Round the rear of a transport robot runs a steel kick strip, from 28 to 100 mm above the floor, and this part cushions it when the laden 2050 kg vehicle nudges a post at 0.05 m/s, about 2.6 J. From the vehicle's centre, with x rearward, the strip's outer face starts at x 292, y ±480, bends out at x 308 with a radius of 40 and back at (373, ±529) with 35, then turns with 120 and crosses the rear at x 697.5. The plastic covers begin 88 above the floor and stand 10 further out than the strip, and must not be touched first; 120 are needed a year, for indoor floors.

The rubber must reach past covers that stand 10 mm out, so I take EPDM sheet of 15.9 mm, which ends 5.9 mm proud of them. For a post 50 mm wide and a modulus of about 5 MPa, the stiffness is 5 × 50 × 25 / 15.9 = 390 N/mm. The nudge then presses it in by about 3.6 mm, so the covers stay clear. That is an estimate, to be tested.

A band 25 mm high, from 45 to 70 above the floor, sits in the middle part of the strip, below the covers' edge.

The band follows the strip face to face and is bonded to it. Bent cold round the 35 mm radius, its surface would be strained by about 18 % and would keep pulling at the glue. So it is cut straight from uncured sheet and cured hot over a form. A moulding tool of this size would not pay at 120 a year.

The model, in CadQuery:

```python
"""Rear bumper."""

import math
import cadquery as cq

T16 = 15.88
LENGTH = 1415
WIDTH = 1078
XE, YE = LENGTH / 2, WIDTH / 2
CORNER_R = 130
WAIST_Y, WAIST_RUN = 490, 65
WAIST_X = 305  # how far the waist reaches to the rear
SHOULDER_R, HOLLOW_R = 45, 30
SEAM_X = WAIST_X - 13
KICK_INSET = 10
BUMPER_Z, BUMPER_H, BUMPER_T = 45, 25, T16  # it stands 6 proud of the covers


def flank(inset):
    """The plan's corners on the left side, from the waist out to the end."""
    shift = inset * math.tan(math.atan2(YE - WAIST_Y, WAIST_RUN) / 2)
    return [(WAIST_X + shift, WAIST_Y - inset), (WAIST_X + WAIST_RUN + shift, YE - inset), (XE - inset, YE - inset)]


def block(inset):
    """The plan from the seam to the end, inset all round and as high as the bumper."""
    corners = flank(inset)
    left = [(SEAM_X, WAIST_Y - inset), *corners]
    body = (
        cq.Workplane("XY", origin=(0, 0, BUMPER_Z))
        .polyline([(x, -y) for x, y in left] + left[::-1])
        .close()
        .extrude(BUMPER_H)
    )
    radii = [HOLLOW_R + inset, SHOULDER_R - inset, CORNER_R - inset]
    for (x, _), r in zip(corners, radii):
        body = body.edges("|Z").filter(lambda e: abs(e.Center().x - x) < 0.01).fillet(r)
    return body


result = block(KICK_INSET - BUMPER_T).cut(block(KICK_INSET))
```
